Four cables leave a sealed electronics bay through one slot in its plastic lid. We need the piece that closes the slot round them.

- The slot is 36 x 10 mm with 4.5 mm corner radii, in a wall 2.5 mm thick.
- Measured along the slot from its middle, the cables sit at -11.4, -3.8, 3.8 and 11.4 mm. The outer two are 3.5 mm thick, the inner two 3.9 mm.
- The cables arrive with plugs fitted. The plugs pass the slot, but not a hole of the cable's size.
- It must go in by hand from outside, stay put under vibration, and come out for service.
- Rain and wash water run over the lid.
- Yearly need: 20,000.

Because the plugs are already on, the cables can't be threaded through closed holes. I make one EPDM moulding with four holes and a single 1 mm slit that runs from the first hole through the others and out at one end. It opens like a clothes peg and is laid round the cables after the plugs have passed.

The slot then has to shut it. The waist is 0.7 mm larger than the slot on every side, so pushing it in takes 1.4 mm off its width. That is more than the slit, and the rubber closes on the cables.

Outside, a flange 2 mm thick overlaps the slot by 3 mm all round and stops the piece going through. Inside, a bead stands 1.5 mm beyond the slot's edge and holds it against vibration. The bead's 35° slope leads it in by hand. EPDM stands weather and water, and is soft enough for the bead to strip from the mould.

CAD program (FreeCAD, mm):

```python
"""Lid grommet. x runs along the slot from its middle; z is 0 on the wall's outer face and runs inward, so the outside flange is at negative z."""

import FreeCAD as App
import Part
from FreeCAD import Vector
from math import cos, pi, radians, sin, tan

WALL = 2.5
GROMMETS = {"Floor grommet": ((52, 18), {"arm": (11.5, -17), "trunk": (11, -2.5), "coax": (2.5, 7.5), "spray": (6, 16)}),
            "Lid grommet": ((36, 10), {"left lamp": (3.5, -11.4), "camera": (3.9, -3.8), "radar": (3.9, 3.8), "right lamp": (3.5, 11.4)}),
            "Tail grommet": ((33, 18), {"trunk": (11, -7.5), "arm": (12, 7.5)})}


def outline(length, width, radius, z=0, inset=0):
    """A wire round a rectangle with rounded corners, drawn in by inset."""
    r = radius - inset
    x, y = length / 2 - radius, width / 2 - radius
    turns = []
    for k, (cx, cy) in enumerate([(x, y), (-x, y), (-x, -y), (x, -y)]):
        angles = [(k + step) * pi / 2 for step in (0, 0.5, 1)]
        turns.append([Vector(cx + r * cos(a), cy + r * sin(a), z) for a in angles])
    edges = []
    for turn, following in zip(turns, turns[1:] + turns[:1]):
        edges.append(Part.Arc(*turn).toShape())
        edges.append(Part.LineSegment(turn[2], following[0]).toShape())
    return Part.Wire(edges)


def block(size, z0, z1, draft=0, inset=0):
    """Extrudes an outline from z0 to z1, narrowing by the draft."""
    foot = outline(*size, z0, inset)
    if draft:
        top = outline(*size, z1, inset + abs(z1 - z0) * tan(radians(draft)))
        return Part.makeLoft([foot, top], True, True)
    return Part.Face(foot).extrude(Vector(0, 0, z1 - z0))


SLIT = 1


def slot(name):
    length, width = GROMMETS[name][0]
    return length, width, width / 2 - 0.5


name = "Lid grommet"

ways = GROMMETS[name][1].values()
part = block(slot(name), 0, -2, 3, inset=-3)
part = part.fuse(block(slot(name), 0, WALL, inset=-SLIT / 2 - 0.2))
part = part.fuse(block(slot(name), WALL, WALL + 2, 35, inset=-1.5)).removeSplitter()
for d, x in ways:
    part = part.cut(Part.makeCylinder(d / 2, WALL + 4, Vector(x, 0, -2)))
start = min(x for _, x in ways)
part = part.cut(Part.makeBox(50 - start, SLIT, WALL + 4, Vector(start, -SLIT / 2, -2)))

result = part
Part.show(result)
```
